When a pool cleaner meets a wall, a wheel-like guard on its neck should roll along it and let the cleaner turn away. The guard spins on a neck of 25 mm radius; with its mid-plane as datum, a shoulder stands at z = −5.3 and a nut at z = 7.4. It also carries two things as far out as it can, on opposite sides. One is a float, 69.6 across and 50 wide, that lifts 1.2 N and has a blind socket in each end, 5.6 in diameter and 12.3 deep. The other is a steel weight of 0.5 N under water, whose 9 mm wide loop takes a round bar of 5.4. The neck leans at 45 degrees. Contact with walls is about 2 N. Sun and chlorine; 30,000 a year; it ships flat in a carton 450 mm wide.

Float and weight have to turn the guard upright, so they sit near the rim, at radii 155.5 and 146.5. On a neck at 45 degrees that gives (1.2 × 0.156 + 0.5 × 0.147) × 0.707 = 0.18 N m.

It is one PP moulding of round bars, parted through their middle. The hoop is 6.2 mm thick at radius 157.5, on three spokes of 5.4. Three arcs bow inward from the hoop to the spokes, so the hoop is held at nine places. If one spoke took the 2 N alone, it would see 2 × 110 / 15.5 = 14 MPa where the web at its root ends.

At the float the hoop is open and ends in two collared pins, 5.4 by 12 mm. The hoop itself is the spring: the pins' tips stand 50.2 − 2 × 12 = 26.2 mm apart, so both ends are sprung outward, some 12 mm each, to let the 50 mm float in between. A brace round the float joins the arcs there.

The hub's sleeve is 12 mm long in a 12.7 mm gap, with 0.3 mm a side on the neck.

CAD program (CadQuery, mm):

```python
"""Deflector ring."""

import cadquery as cq
from math import acos, atan2, cos, degrees, hypot, radians, sin, sqrt

WALL = 2.5
PLAY = 0.3  # a side, in the moulded bearings
SEAM = 0.1  # a side, by which a pin tapers toward its tip
LEAD_IN = 0.6
NECK_R = 25
RING_R = 157.5
HOOP_D, BOW_D, SPOKE_D = 6.2, 5.8, 5.4
SPOKES, BOW_R, BOW_SPAN, BRACE_R = 3, 80.5, 48, 55
BRACE_HEEL = (36, 11)  # the heel in the corner of brace and bow: its angle on the brace, and its length
RING_HUB_R, RING_SIDE_R, RING_EAR_R = 38, 75, 14  # the hub is a rounded triangle: where a spoke leaves it; radii of its sides and ears
RING_SKIRT, RING_HUB_TOP = 3.5, 7  # from the ring's plane
RING_HUB_EDGE = 4.2
RING_WEB = (12, 12, 2.4)  # at a spoke's root: reach along the spoke and to each side, thickness
RING_SLEEVE = 5  # its bearing's reach toward the neck's shoulder
PIN_COLLAR_D, PIN_COLLAR_T = 9.5, 3
PIN_D, PIN_LENGTH = 5.4, 12  # the braced hoop is sprung open so far, with some 45 N, to take the float
FLOAT_W = 50
FLOAT_AT_R = 155.5
ORIGIN, Z_AXIS = (0, 0, 0), (0, 0, 1)


def polar(r, angle):
    return r * cos(radians(angle)), r * sin(radians(angle))


def turned(points):
    """An outline of (radius, z) revolved about z."""
    return cq.Workplane("XZ").polyline(points).close().revolve(360, (0, 0, 0), (0, 1, 0))


def round_bar(centre, radius, start, span, d):
    """A round bar bent about centre, in the plane z = 0."""
    return (
        cq.Workplane("XZ")
        .center(radius, 0)
        .circle(d / 2)
        .revolve(span, (-radius, 0, 0), (-radius, 1, 0))
        .rotate(ORIGIN, Z_AXIS, start)
        .translate((*centre, 0))
    )


def hub_triangle(levels, edge):
    """The hub's outline through levels of (z, inset), with its top edge rounded."""
    step = 360 / SPOKES
    offset = RING_SIDE_R - RING_HUB_R  # of a side's centre, away from its spoke
    off_x, off_y = polar(offset, step / 2)
    ear = sqrt((RING_SIDE_R - RING_EAR_R) ** 2 - off_y ** 2) - off_x  # radius at which the ears are centred
    ear_x, ear_y = polar(ear, step / 2)
    lean = degrees(atan2(ear_y, ear_x + offset))  # half the angle of a side's arc
    outlines = []
    for z, inset in levels:
        x, y = polar(RING_SIDE_R - inset, lean)
        x -= offset
        r, half = hypot(x, y), degrees(atan2(y, x))  # where side and ear meet
        outline = cq.Workplane("XY", origin=(0, 0, z)).moveTo(*polar(r, -half))
        for k in range(SPOKES):
            outline = (
                outline
                .threePointArc(polar(RING_HUB_R - inset, k * step), polar(r, k * step + half))
                .threePointArc(polar(ear + RING_EAR_R - inset, (k + 0.5) * step), polar(r, (k + 1) * step - half))
            )
        outlines.append(outline.close().val())
    return cq.Workplane(obj=cq.Solid.makeLoft(outlines, True)).edges(">Z").fillet(edge)


end_x, end_y = polar(RING_R, BOW_SPAN)
bow = ((end_x - BOW_R) ** 2 + end_y ** 2) / (2 * (end_x - BOW_R))
bow_half = degrees(atan2(end_y, BOW_R + bow - end_x))
collar_y = FLOAT_W / 2 + 0.1
gap = degrees(atan2(collar_y + PIN_COLLAR_T / 2, FLOAT_AT_R))
bow_centre = polar(BOW_R + bow, 360 / SPOKES)
apart = hypot(bow_centre[0] + FLOAT_AT_R, bow_centre[1])
brace_half = degrees(atan2(bow_centre[1], bow_centre[0] + FLOAT_AT_R) - acos((apart ** 2 + BRACE_R ** 2 - bow ** 2) / (2 * apart * BRACE_R)))
sleeve, under = NECK_R + PLAY, RING_HUB_TOP - WALL

# the hoop is open at the float and ends in two collared pins
r = PIN_D / 2
pin = turned([(0, -PIN_LENGTH), (r - 1, -PIN_LENGTH), (r - SEAM, 1.5 - PIN_LENGTH), (r, 0),
              (PIN_COLLAR_D / 2, 0.1), (PIN_COLLAR_D / 2, PIN_COLLAR_T - 1.2), (PIN_COLLAR_D / 2 - 1.2, PIN_COLLAR_T), (0, PIN_COLLAR_T)])

ring = hub_triangle([(-RING_SKIRT, 0.08), (0, 0), (RING_HUB_TOP, 0.6)], RING_HUB_EDGE)
reach, half, thickness = RING_WEB
root = RING_HUB_R - WALL
web = (
    cq.Workplane("XY")
    .polyline([(root + reach, 0), (root, half), (root, -half)])
    .close()
    .extrude(thickness / 2, both=True)
)
spoke = (
    cq.Workplane("YZ", origin=(RING_HUB_R - WALL / 2, 0, 0))
    .circle(SPOKE_D / 2)
    .extrude(RING_R - RING_HUB_R + WALL / 2)
)
for angle in range(0, 360, 360 // SPOKES):
    ring = ring.union(web.rotate(ORIGIN, Z_AXIS, angle))
for angle in range(0, 360, 360 // SPOKES):
    ring = ring.union(spoke.rotate(ORIGIN, Z_AXIS, angle))
ring = ring.cut(hub_triangle([(-RING_SKIRT, WALL), (under, WALL + 0.4)], RING_HUB_EDGE - WALL))

bearing = turned([(0, -RING_SLEEVE), (sleeve + WALL - 0.1, -RING_SLEEVE), (sleeve + WALL + 0.1, under + 1), (0, under + 1)])
bore = turned([(0, -RING_SLEEVE), (sleeve + LEAD_IN, -RING_SLEEVE), (sleeve + 0.14, LEAD_IN - RING_SLEEVE), (sleeve, RING_HUB_TOP), (0, RING_HUB_TOP)])
ring = ring.union(bearing.rotate(ORIGIN, Z_AXIS, 60)).cut(bore.rotate(ORIGIN, Z_AXIS, 60))

ring = ring.union(round_bar((0, 0), RING_R, gap - 180, 360 - 2 * gap, HOOP_D))
bow_bar = round_bar((BOW_R + bow, 0), bow, 180 - bow_half, 2 * bow_half, BOW_D)
for angle in range(0, 360, 360 // SPOKES):
    ring = ring.union(bow_bar.rotate(ORIGIN, Z_AXIS, angle))
ring = ring.union(round_bar((-FLOAT_AT_R, 0), BRACE_R, -brace_half, 2 * brace_half, SPOKE_D))

heel_x, heel_y = polar(BRACE_R, BRACE_HEEL[0])
for side in (-1, 1):
    along_x, along_y = polar(1, 180 - side * 15)
    heel = (
        cq.Workplane(cq.Plane((heel_x - FLOAT_AT_R, side * heel_y, 0), (0, 0, 1), (along_x, along_y, 0)))
        .circle(SPOKE_D / 2 - 0.2)
        .extrude(BRACE_HEEL[1])
    )
    ring = ring.union(heel)

for side in (1, -1):
    ring = ring.union(pin.rotate(ORIGIN, (1, 0, 0), -90 * side).translate((-FLOAT_AT_R, side * collar_y, 0)))

result = ring
```
